This open-topped case holds the six plate stacks of a sealed 12 V motorcycle battery, keeps their sulphuric acid apart, and stands in a 113 x 70 mm tray. Heights are from its underside: each stack stands at 2 mm, is 58 mm wide and 52 mm high with mats 61 mm wide, measures 15.4 mm thick at the foot when free, and must be held at 14.0 mm at the foot and 14.9 mm at the top, pressed along the plates' upright wires (9.33 mm pitch, one in the middle); its straps, 16 mm long, lie at 58 to 62 mm. The lid's skirt ends at 63 mm, and its glue groove, 110.6 x 67.4 mm with its floor at 70.5 mm, has 1.6 mm slots for dividing walls at 17.9 mm pitch; gas may reach 41 kPa, and 300,000 are needed a year.

Six deep cells in one leakproof piece call for injection moulding, in ABS, which bonds well with epoxy. The cores need draft to leave, so walls and ribs lean by 0.5°, which gives exactly the 14.0 to 14.9 mm the stacks ask for.

Seven ribs on each wall stand behind the plates' upright wires, so the push lands on metal. Above the plates they ramp back over 3.5 mm to the cell wall. The mouth is 16.7 mm long, so a free stack, 15.4 mm thick at its foot, enters easily and is squeezed on its way down.

Partitions are 1.2 mm thick at the rim, leaving 0.2 mm of glue a side in the lid's slots. Side walls are 2 mm. End walls are 2.8 mm, because gas at 41 kPa bows a 63 mm wide wall: about 0.4 mm at this thickness, against 1.1 mm at 2 mm. A step at 62.5 mm brings the ends in, so that 110.2 x 67 mm enters the groove, and 0.3 mm chamfers lead the rim in.

The model, in build123d:

```python
"""Container."""

from functools import cache
from math import radians, tan
from build123d import *

WALL = 2
ROOT_R = 0.5
DRAFT = 1
CELLS, PITCH, PARTITION = 6, 17.9, 1.2
RIM_Z, SHOULDER_Z, DEEP_DRAFT = 70.5, 62.5, 0.5
LEAD_IN = 0.3  # on rim and partitions
END_WALL = 2.8  # keeps the end stacks squeezed under gas pressure
CELL_L, CELL_W, CELL_R = PITCH - PARTITION, 63, 1.5  # at the rim
CASE_L, CASE_W = CELLS * PITCH - PARTITION + 2 * WALL, CELL_W + 2 * WALL
CELL_X = [(i - (CELLS - 1) / 2) * PITCH for i in range(CELLS)]
PLATE_W = 58
PLATE_H = 52
COLUMNS = 6
WIRE = 1
FRAME = 1.5
WINDOW_W = (PLATE_W - 2 * FRAME + WIRE) / COLUMNS - WIRE
NEG_Z = WALL
STACK = 14  # between the cell's ribs, at the floor
RIB_W, RIB_RAMP = 1.9, 3.5  # a rib behind each upright wire of the grid; its ramp leads the stack in


def block(length, width, radius, z0, z1, x=0, y=0, taper=DRAFT, tip=0):
    """A block with round corners, of this size at z0, that narrows toward z1 and may be rounded there."""
    with BuildPart() as part:
        with BuildSketch():
            RectangleRounded(length, width, radius)
        extrude(amount=abs(z1 - z0))
        draft(part.faces().filter_by(Plane.XY, reverse=True), Plane.XY, taper)
        if tip:
            fillet(part.edges().group_by(Axis.Z)[-1], tip)
    return Location((x, y, z0), (0 if z1 > z0 else 180, 0, 0)) * part.part


def cell_room():
    """One cell. Ribs press the stack, and leave room beside it for the straps' ends and for the acid to run down."""
    knee_x, knee_z = STACK / 2 + PLATE_H * tan(radians(DEEP_DRAFT)), NEG_Z + PLATE_H
    with BuildPart() as ribs:
        with GridLocations(0, WINDOW_W + WIRE, 1, COLUMNS + 1):
            add(block(PITCH, RIB_W, 0.6, WALL, knee_z + RIB_RAMP, taper=DEEP_DRAFT))
        with BuildSketch(Plane.XZ):
            Polygon((0, WALL), (STACK / 2, WALL), (knee_x, knee_z), (CELL_L / 2, knee_z + RIB_RAMP), (0, RIM_Z), align=None)
            mirror(about=Plane.YZ)
        extrude(amount=CELL_W, both=True, mode=Mode.SUBTRACT)
    with BuildPart() as part:
        add(block(CELL_L, CELL_W, CELL_R, RIM_Z, WALL, taper=DEEP_DRAFT, tip=ROOT_R))
        add(ribs.part, mode=Mode.SUBTRACT)
    return part.part


@cache
def make_container():
    with BuildPart() as part:
        add(block(CASE_L + 2 * (END_WALL - WALL), CASE_W, CELL_R + WALL, SHOULDER_Z, 0, taper=DEEP_DRAFT, tip=WALL))
        add(block(CASE_L, CASE_W, CELL_R + WALL, SHOULDER_Z, RIM_Z, taper=DEEP_DRAFT))
        with Locations([(x, 0) for x in CELL_X]):
            add(cell_room(), mode=Mode.SUBTRACT)
        chamfer(part.edges().group_by(Axis.Z)[-1], LEAD_IN)
    return part.part


result = make_container()
```
